A toy launcher needs a piece that a piston drives 27 mm forward along a flat floor to push out the lowest of a stack of 44 × 5 mm discs. Behind the disc's centre and above the floor lie: a gate slot in the floor, from 19.4 to 23.6 at its top, where a gate from 20 to 23 may rise and bar the way, with two posts on it, 14.8 apart, between which the piece must pass; a spring's bridge from 26.6 to 30.5, with 3.6 mm free beneath it; guides 14.4 apart from 39.9 to 60.5, with a break in the floor at 39; and the rod's neck (3 mm round, 2.2 across flats, 2.4 long) at 59.7, 12.5 up, between guides 9.4 apart. The cylinder's 21 mm cap overhangs from 64.9 back, and the rod pushes with up to 66 N, 60,000 toys a year.

It must slip under a 3.6 mm bridge and slide freely, so it is a flat acetal blade, 14 mm wide and 3.2 mm thick.

Its hollow front fits the disc's rim and waits 2.5 mm behind it. The nose stops 1 mm short of the gate. It must cross the gate's slot on every shot, so a 21° ramp under the nose lifts it over the edge, and bevelled corners lead it in.

At full stroke the blade's rear end would leave the guides and have to climb the floor's break on the way back. Two tails 6 mm long stay 3.4 mm inside the guides. They sit at the edges, where the round cap above leaves room.

The rod's neck drops into an upright slotted plate. At full stroke this comes within 1.1 mm of the spring's bridge, so its gussets brace it from behind and reach only 0.6 mm in front, which leaves about 0.5 mm.

The model, in build123d:

```python
"""Pusher. Its blade drives the lowest disc.

x runs to the rear, with the disc's centre at x = 11.5; z = 0 is the blade's underside, drawn 0.1 above the floor.
"""

import math
from build123d import *

DRAFT = 1
PLAY = 0.2
LEAD_IN = 0.6
MAGAZINE_X = 11.5
LAUNCH_HEIGHT = 14
LAUNCH_X = 78
ROD_D = 4.4
NECK_D = 3
NECK_FLATS = 2.2
SLAVE_NECK = 6.8
FORK = 2
FORK_WIDTH = 8.4
DISC_D = 44
FLOOR = 1.5
GATE_XS = (20, 23)
GATE_GAP = 1
GATE_STOP = MAGAZINE_X + GATE_XS[1] + GATE_GAP  # the nose waits here
BLADE_WIDTH, BLADE, BLADE_GAP = 14, 3.2, 2.5  # the blade goes back well clear of the next disc
BLADE_RAMP, BLADE_RISE, BLADE_TAIL, BLADE_TAIL_LENGTH = 1.8, 0.7, 2, 6  # the ramp under its nose, and its two square tails
CUT = Mode.SUBTRACT


def outline(corners, inset=0.0, least=0.0):
    """A sketch through corners (x, y) or (x, y, radius), set in by inset. A radius that would shrink below least is left sharp."""
    points = [Vector(c[0], c[1]) for c in corners]
    sense = math.copysign(1, sum(a.cross(b).Z for a, b in zip(points, points[1:] + points[:1])))
    ends = []
    for k, corner in enumerate(corners):
        come, go = (points[k] - points[k - 1]).normalized(), (points[(k + 1) % len(points)] - points[k]).normalized()
        turn = math.atan2(come.cross(go).Z, come.dot(go))
        at = points[k] + Vector(0, 0, sense).cross(come + go) * (inset / (1 + come.dot(go)))
        r = corner[2] - inset * math.copysign(1, turn * sense) if len(corner) > 2 else 0
        if r > least + 0.1:
            run = r * math.tan(abs(turn) / 2)
            ends.append((at - come * run, at + (go - come).normalized() * (r / math.cos(turn / 2) - r), at + go * run))
        else:
            ends.append((at,))
    edges = []
    for here, there in zip(ends, ends[1:] + ends[:1]):
        if len(here) == 3:
            edges.append(Edge.make_three_point_arc(*here))
        if (there[0] - here[-1]).length > 1e-5:
            edges.append(Edge.make_line(here[-1], there[0]))
    return Face(Wire(edges))


def box(x0, x1, y0, y1, r=0):
    return [(x, y, r)[:3 if r else 2] for x, y in ((x0, y0), (x1, y0), (x1, y1), (x0, y1))]


def flip(corners):
    return [(x, -y, *r) for x, y, *r in corners]


def whole(half):
    """Both sides of an outline that is symmetric about y = 0."""
    return half + flip([c for c in half if c[1]])[::-1]


def drafted(sketch, z0, z1, angle):
    """The sketch, true at z0, extruded to z1 with its sides leaning in by angle."""
    solid = Solid.extrude(Pos(0, 0, z0) * sketch, (0, 0, z1 - z0))
    if not angle:
        return solid
    sides = [f for f in solid.faces() if abs(f.normal_at().Z) < 0.5]
    return solid.draft(sides, Plane((0, 0, z0), z_dir=(0, 0, z1 - z0)), angle)


def prism(corners, z0, z1, draft=DRAFT, edge=0.0, wall=0.0):
    """A drafted extrusion with a chamfer of edge round its far face. With wall: the room inside it."""
    way = math.copysign(1, z1 - z0)
    z1, edge = z1 - way * wall, max(edge - 0.6 * wall, 0)
    lean = (abs(z1 - z0) - edge) * math.tan(math.radians(draft))
    solid = drafted(outline(corners, wall, max(lean, 0) + edge), z0, z1 - way * edge, draft)
    return solid.fuse(drafted(outline(corners, wall + lean, edge), z1 - way * edge, z1, 45)) if edge else solid


def pad(corners, z0, z1, mode=Mode.ADD, on=Plane.XY, twin=False, **shape):
    """Adds or cuts a prism; twin: and its like on the other side of y = 0."""
    add([on * prism(c, z0, z1, **shape) for c in ([corners, flip(corners)] if twin else [corners])], mode=mode)


def pin(at, d, z0, z1, draft=0.5):
    """A round of diameter d at z0 that tapers toward z1."""
    length, plane = abs(z1 - z0), Plane((*at, z0), x_dir=(1, 0, 0), z_dir=(0, 0, z1 - z0))
    return Solid.make_cone(d / 2, d / 2 - length * math.tan(math.radians(draft)), length, plane) if draft else Solid.make_cylinder(d / 2, length, plane)


def posts(places, d, z0, z1, mode=Mode.ADD, on=Plane.XY, draft=0.5):
    add([on * pin(at, d, z0, z1, draft) for at in places], mode=mode)


def holes(places, d, z0, z1, on=Plane.XY, draft=0.0):
    posts(places, d, z0, z1, CUT, on, draft)


SIDE = Plane.XZ  # sketch in x and z, depth toward -y


def fork(x, height, front, back=0.0):
    """An upright plate whose slot takes the neck of a piston rod; gussets so long brace it in front and behind."""
    half = FORK / 2
    pad(box(x - half - 0.1, x + half + 0.1, -FORK_WIDTH / 2, FORK_WIDTH / 2), 1, height + 2.5, draft=0.5)
    gusset = [(x - half - front - 0.4, 1), (x + half - 0.3 + back, 1), (x + half - 0.3, height), (x - half - 0.6, height)]
    for side in (1, -1):
        add(SIDE * prism(gusset, -FORK_WIDTH, FORK_WIDTH, 0) & prism(box(x - 20, x + 20, side * (ROD_D / 2 + 0.2), side * FORK_WIDTH / 2), 1, height, 0.5))
    pad(box(x - 2, x + 2, -NECK_FLATS / 2 - 0.1, NECK_FLATS / 2 + 0.1), height + 3, height - NECK_D / 2 - 0.1, CUT, draft=0.5)


fork_x, half = LAUNCH_X - SLAVE_NECK, BLADE_WIDTH / 2
foot, rear = GATE_STOP + BLADE_RAMP, fork_x + 4.6
with BuildPart() as pusher:
    # the nose is led in between the gate's posts, and its ramp rides over the edge of the gate's slot
    pad(whole([(GATE_STOP, half - LEAD_IN), (foot, half), (rear, half)]), 0, BLADE)
    pad([(foot, 0), (GATE_STOP - BLADE_RAMP, 2 * BLADE_RISE), (GATE_STOP - BLADE_RAMP, 0)], -BLADE_WIDTH, BLADE_WIDTH, CUT, SIDE, draft=0)
    # the tails pass under the cylinder's cap, and at full stroke stay on the floor behind its break and between the guides
    pad(box(rear - 1, rear + BLADE_TAIL_LENGTH, half - BLADE_TAIL, half), 0, BLADE_TAIL, twin=True)
    holes([(MAGAZINE_X + BLADE_GAP - PLAY / 2, 0)], DISC_D + PLAY, BLADE, 0, draft=0.5)
    fork(fork_x, LAUNCH_HEIGHT - FLOOR - PLAY / 2, 0.3, 3.5)

result = pusher.part
```
